- What it does: closes a window in a drone's plastic belly and passes the heat of two electronic units to the outside air.
- Datum: middle of the window, x across, y along the aircraft.
- Window: 110 × 84 mm, corners 8 mm. The plate lies inside the body on foam tape 1.5 mm thick, which needs a 10 mm border all round.
- Radio: metal base 44 × 66 mm centred at x = −43, M3 tapped 6.5 mm deep at y = ±25.
- Voltage regulator: base 20 × 44 mm centred at x = 38, tapped alike at y = ±16.
- Both bases sit on the plate in thermal compound.
- A frame tube passes along the middle, 5 mm above the belly's inner face.
- Heat: 11 W together. Outside air moves in flight.
- Rain and grit from below; 0 to 40 °C.
- 100 a year.

The plate is a heat path first and a cover second, so it is plain sheet metal with the units screwed straight to it, in thermal compound that fills the gaps under their bases. In flight, at about 50 W/m²K on the 110 × 84 mm that lies in the wind, 11 W warms it by 11/(0.00924 × 50) = 24 K. On the ground it will be hotter, which needs a test.

The window plus the tape's border gives 130 × 104 mm, with 10 mm corner radii. 6061-T6 conducts well, and anodising protects the wet side.

At 0.91 mm the sheet spreads the heat sideways from under the units. Its top lies 2.4 mm above the belly's face, so it clears the frame tube by 2.6 mm.

Four 3.4 mm holes match the tapped bases. They all fall inside the window, so the screws go in from outside and their heads don't touch the tape. The tapped holes are blind, and the compound must reach all round each one, to stop rain that creeps past the heads. The outline and holes are laser-cut in one go, and nothing is bent.

The model, in CadQuery:

```python
"""Cooling plate."""

import cadquery as cq

M3_CLEAR = 3.4
TRAY_T = 0.91
COOLER_SIZE = (130, 104)
COOLER_Y = 124
COOLER_LAND = 10
RADIO_AT = (-43, COOLER_Y)
RADIO_SCREWS = 50
PAYLOAD_REGULATOR_AT = (38, COOLER_Y)
REGULATOR_SCREWS = 32
COOLER_SCREWS = [(x, y + side * pitch / 2) for (x, y), pitch in ((RADIO_AT, RADIO_SCREWS), (PAYLOAD_REGULATOR_AT, REGULATOR_SCREWS)) for side in (-1, 1)]

plate = (
    cq.Workplane("XY")
    .rect(*COOLER_SIZE)
    .extrude(TRAY_T)
    .edges("|Z")
    .fillet(COOLER_LAND)
    .cut(
        cq.Workplane("XY")
        .pushPoints([(x, y - COOLER_Y) for x, y in COOLER_SCREWS])
        .circle(M3_CLEAR / 2)
        .extrude(TRAY_T)
    )
)

result = plate
```
